- Links a floor robot's squeegee to the lift that raises it. The cleaner must take the squeegee out rearward, without tools and with its suction hose still on.
- Datum: midway between the lift's two rods, on the underside of their beam, 76 mm above the floor.
- Lift: an M6 screw comes up into each rod, 80 each side. The beam is 192 long.
- Squeegee: flat top 38 below the datum. M5 threads for hand screws at 70 each side, 42 behind. A hose spigot, 37 mm across at its foot, stands up 67 behind.
- Loads: 50 N upward at the blades, 57 behind; 40 N rearward drag at the floor.
- Dirty water, detergent. 1,000 a year.

Two flat faces, 38 mm apart in height and one behind the other, call for a Z in sheet metal. It is as long as the beam, 192 mm, laser-cut from 2 mm 304 stainless, because it lives in dirty water.

The squeegee has to leave rearward, so every hole for it is open at the back. Two slots of 5.5 mm start at the hand screws and flare to 17.5 at the edge, which guides the screws home. Between them a 42 mm slot lets the hose spigot pass. The screws only need easing, so none gets lost.

Load and drag add up at the rods: 50 x 57 + 40 x 76 = 5.9 N m. The upper flange, less its two 6.6 mm holes, has 119 mm³, so it sees 50 MPa, about a quarter of what 304 bears.

The model, in build123d:

```python
"""Tool carrier. The origin lies on the floor, 178 ahead of the brief's datum and 76 below it; +y points rearward and z up."""

import math
from build123d import *

PANEL_T = 2
CLEAR = {3: 3.4, 4: 4.5, 5: 5.5, 6: 6.6, 8: 9}  # ISO 273, medium
RAISE = 30
DECK_Y, TOOL_Y = -58, 178
BEAM_Z = 76
BEAM_T = 2
BEAM_HALF = 96
ROD_X = 80
SKIN_T = 1.5
DUCT_D = 36
SQUEEGEE_Y = 232
BLADE_T = 3
CHANNEL = 20
SQUEEGEE_TOP = 38
SPIGOT_Y = SQUEEGEE_Y + BLADE_T + CHANNEL / 2
CARRIER_WEB = 198
CARRIER_REAR = 250
KNOB_XY = (70, 220)
X, Y, Z = Vector(1, 0, 0), Vector(0, 1, 0), Vector(0, 0, 1)
CUT = Mode.SUBTRACT


def at(x, y, z, out=Z):
    """A place whose z axis points out of the work, as a screw's does."""
    return Plane((x, y, z), x_dir=Y if abs(out.X) > 0.9 else (X - out * out.X), z_dir=out).location


def pair(x, y, z, out=Z):
    """A place on the left and its twin on the right."""
    return [at(x, y, z, out), at(-x, y, z, Vector(-out.X, out.Y, out.Z))]


def behind(places, grip):
    """These places, moved back by the grip and turned to look the other way: from the rods' ends to their screws' heads."""
    return [p * Pos(0, 0, -grip) * Rot(180, 0, 0) for p in places]


def within(frames, places):
    return [f * p for f in frames for p in places]


SIDES = (1, -1)
RAISED = Pos(0, 0, RAISE)  # for the first of the two lifts below; this part hangs on the second
LIFTS = [Pos(0, DECK_Y, 0), Pos(0, TOOL_Y, 0)]
BEAMS = [RAISED * LIFTS[0] * Pos(0, 0, BEAM_Z), LIFTS[1] * Pos(0, 0, BEAM_Z)]
RODS = within(BEAMS, pair(ROD_X, 0, BEAM_T))
ROD_SCREWS = behind(RODS[:2], BEAM_T + SKIN_T) + behind(RODS[2:], BEAM_T + PANEL_T)
SQUEEGEE_KNOBS = pair(*KNOB_XY, SQUEEGEE_TOP + PANEL_T)


def lay(axis, level, u, v):
    """A point of a sketch across an axis: (y, z) across X, (x, z) across Y, (x, y) across Z."""
    return Vector(*{"X": (level, u, v), "Y": (u, level, v), "Z": (u, v, level)}[axis])


def rounded_wire(corners):
    """A closed outline through (point, radius) corners."""
    spans = []
    for (a, _), (b, r), (c, _) in zip(corners[-1:] + corners, corners, corners[1:] + corners[:1]):
        u, v = (a - b).normalized(), (c - b).normalized()
        half = math.radians(u.get_angle(v)) / 2
        spans.append((b + u * (r / math.tan(half)), b + (u + v).normalized() * (r / math.sin(half) - r), b + v * (r / math.tan(half))) if r else (b, None, b))
    edges = []
    for (start, middle, end), following in zip(spans, spans[1:] + spans[:1]):
        if middle is not None:
            edges.append(Edge.make_three_point_arc(start, middle, end))
        if (following[0] - end).length > 1e-6:
            edges.append(Edge.make_line(end, following[0]))
    return Wire(edges)


def outline(axis, level, points):
    """A sketch through (u, v) or (u, v, corner radius)."""
    return Face(rounded_wire([(lay(axis, level, *p[:2]), p[2] if len(p) > 2 else 0) for p in points]))


def mirrored(points):
    """The whole outline from its right half."""
    return list(points) + [(-p[0], *p[1:]) for p in points[::-1]]


def strip(axis, level, points, t):
    """The section of bent sheet. The points follow one face, the metal lies to their left, and the inner radius is t."""
    p = [Vector(*q) for q in points]
    ways = [(b - a).normalized() for a, b in zip(p, p[1:])]
    lefts = [Vector(-w.Y, w.X) for w in ways]
    near, far = [(p[0], 0)], [(p[0] + lefts[0] * t, 0)]
    for corner, a, b, n, m in zip(p[1:], ways, ways[1:], lefts, lefts[1:]):
        inward = a.cross(b).Z > 0
        near.append((corner, 2 * t if inward else t))
        far.append((corner + (n + m) * (t / (1 + n.dot(m))), t if inward else 2 * t))
    rim = near + [(p[-1], 0), (p[-1] + lefts[-1] * t, 0)] + far[::-1]
    return outline(axis, level, [(q.X, q.Y, r) for q, r in rim])


def drill(places, d, depth=8):
    with Locations(*places):
        Hole(d / 2, depth)


def box(x0, x1, y0, y1, z0, z1):
    return Solid.make_box(x1 - x0, y1 - y0, z1 - z0, Plane((x0, y0, z0)))


low, (x, y), r = SQUEEGEE_TOP + PANEL_T, KNOB_XY, CLEAR[5] / 2
with BuildPart() as carrier:
    extrude(strip("X", -BEAM_HALF, [(CARRIER_REAR, low), (CARRIER_WEB, low), (CARRIER_WEB, BEAM_Z), (TOOL_Y - 20, BEAM_Z)], PANEL_T), 2 * BEAM_HALF, dir=X)
    drill([at(0, SPIGOT_Y, low)], DUCT_D + 6)
    add(box(-DUCT_D / 2 - 3, DUCT_D / 2 + 3, SPIGOT_Y, CARRIER_REAR, SQUEEGEE_TOP, low), mode=CUT)
    drill(SQUEEGEE_KNOBS, CLEAR[5])
    for s in SIDES:
        extrude(outline("Z", low, [(s * x + u, v) for u, v in mirrored([(r, y), (r, y + 12), (r + 6, CARRIER_REAR)])]), PANEL_T, dir=-Z, mode=CUT)
    drill(ROD_SCREWS[2:], CLEAR[6])

result = carrier.part
```
